This hub joins a track's toothed aluminium drum to its drive shaft, and supports the track beside the teeth.

- Datum: the hull's outer face, distances outward along the shaft.
- Shaft: 40 mm, ends at 169.5, with a 12 × 8 × 45 key that stands 3 mm proud. A sleeve 50 mm across ends at 122. A washer 52 mm across, with an M10 bolt in the shaft's end, must clamp hub and sleeve together.
- Drum: outer face at 143, bored 104, with nine M8 threads on a 128 circle.
- The track's inner face runs at 80 mm radius. Its lugs reach out to 141 and need side guidance.
- Torque: 165 N m at peak, in both directions. Track pull and weight add 3.4 kN across the shaft.
- Mud and water get into the drum and must get out.
- Yearly need: 120.

The key decides the material. 165 N m on a 20 radius is 8,250 N. On 3 mm of height and 33 of straight length that gives 83 MPa, reversed at every change of direction. An aluminium keyway could work loose, so the hub is C45. It is turned, its dish milled and its keyway broached.

- **Boss:** 64 across, from 122 to 170. It ends 0.5 beyond the shaft, so the washer clamps the hub and not the shaft.
- **Pilot:** 103.9 across and 4 long; it centres the drum, but has 0.1 of play, so the friction under the screws carries the load. 165 N m on a 64 radius is 2.6 kN, and with 3.4 kN across the shaft that makes 6.0 kN at most. Nine M8 screws, tightened to 10 kN each, hold 10.8 kN at a friction of 0.12.
- **Web:** 10 thick, with nine 9 mm screw holes.
- **Rim:** 160 across and 30 wide, it carries the track. Its inner face at 143 guides the lugs with 2 of play. The dish between rim and boss saves weight and gives access to the screws.
- **Drainage:** nine 14 mm holes through web and pilot let water out of the drum.

CAD program (FreeCAD, mm):

```python
"""Sprocket hub."""

import math
import FreeCAD as App
import Part
from FreeCAD import Vector

CLEAR = {3: 3.4, 4: 4.5, 5: 5.5, 6: 6.6, 8: 9, 10: 11, 12: 13.5, 16: 18}
HALF = 235
TRACK_X = 340
SPROCKET_R = 80
SPROCKET_TEETH = 9
WHEEL_IN = 38
WHEEL_W = 30
HUB_KEY = (12, 8, 45)
KEYWAY = 3.3
SHAFT_BEARING = (40, 80, 18)
DRUM_BORE = 104
DRUM_PCD = 128
HUB_WEB = 10
HUB_D = 64
HUB_DISH = 144
HUB_Z = (122, 170)
DRUM_Z = TRACK_X + WHEEL_IN - HALF


def polar(r, angle):
    return r * math.cos(math.radians(angle)), r * math.sin(math.radians(angle))


def circle_of(d, count, start):
    return [polar(d / 2, start + 360 * k / count) for k in range(count)]


def turned(*points):
    """A round piece through square corners (diameter, z); a third number rounds the corner, or chamfers it if negative."""
    corners = [Vector(p[0] / 2, 0, p[1]) for p in points]
    sizes = [p[2] if len(p) == 3 else 0 for p in points]
    starts, ends = [], []
    for i, (corner, size) in enumerate(zip(corners, sizes)):
        before = corners[i - 1] - corner
        after = corners[(i + 1) % len(corners)] - corner
        starts.append(corner + before.normalize() * abs(size))
        ends.append(corner + after.normalize() * abs(size))

    edges = []
    for i, (corner, size) in enumerate(zip(corners, sizes)):
        edges.append(Part.LineSegment(ends[i - 1], starts[i]).toShape())
        if size > 0:
            centre = starts[i] + ends[i] - corner
            middle = centre + (corner - centre).normalize() * size
            edges.append(Part.Arc(starts[i], middle, ends[i]).toShape())
        elif size < 0:
            edges.append(Part.LineSegment(starts[i], ends[i]).toShape())
    return Part.Face(Part.Wire(edges)).revolve(Vector(0, 0, 0), Vector(0, 0, 1), 360)


def drill(d, depth, places, z):
    return [Part.makeCylinder(d / 2, depth, Vector(x, y, z - depth)) for x, y in places]


DRUM_SCREWS = circle_of(DRUM_PCD, SPROCKET_TEETH, 180 / SPROCKET_TEETH)


def keyway(key, bore, z0, z1):
    return Part.makeBox(bore / 2 + KEYWAY, key[0], z1 - z0, Vector(0, -key[0] / 2, z0))


def hub_blank():
    (low, high), bore, pilot, rim = HUB_Z, SHAFT_BEARING[0], DRUM_BORE - 0.1, DRUM_Z + WHEEL_W
    return turned((bore, low, -1), (HUB_D, low, -1), (HUB_D, DRUM_Z - 4, 3), (pilot, DRUM_Z - 4, -0.5), (pilot, DRUM_Z),
                  (2 * SPROCKET_R, DRUM_Z, -1), (2 * SPROCKET_R, rim, -1),
                  (HUB_DISH, rim, -1), (HUB_DISH, high), (bore, high, -0.5))


web = DRUM_Z + HUB_WEB
hub = hub_blank()
hub = hub.cut(turned((HUB_D, web), (HUB_DISH, web), (HUB_DISH, HUB_Z[1]), (HUB_D, HUB_Z[1])))
hub = hub.cut(drill(CLEAR[8], HUB_WEB, DRUM_SCREWS, web))
hub = hub.cut(drill(14, HUB_WEB + 4, circle_of(DRUM_BORE - 18, SPROCKET_TEETH, 0), web))  # they drain the drum
hub = hub.cut(keyway(HUB_KEY, SHAFT_BEARING[0], *HUB_Z))

result = hub
Part.show(result)
```
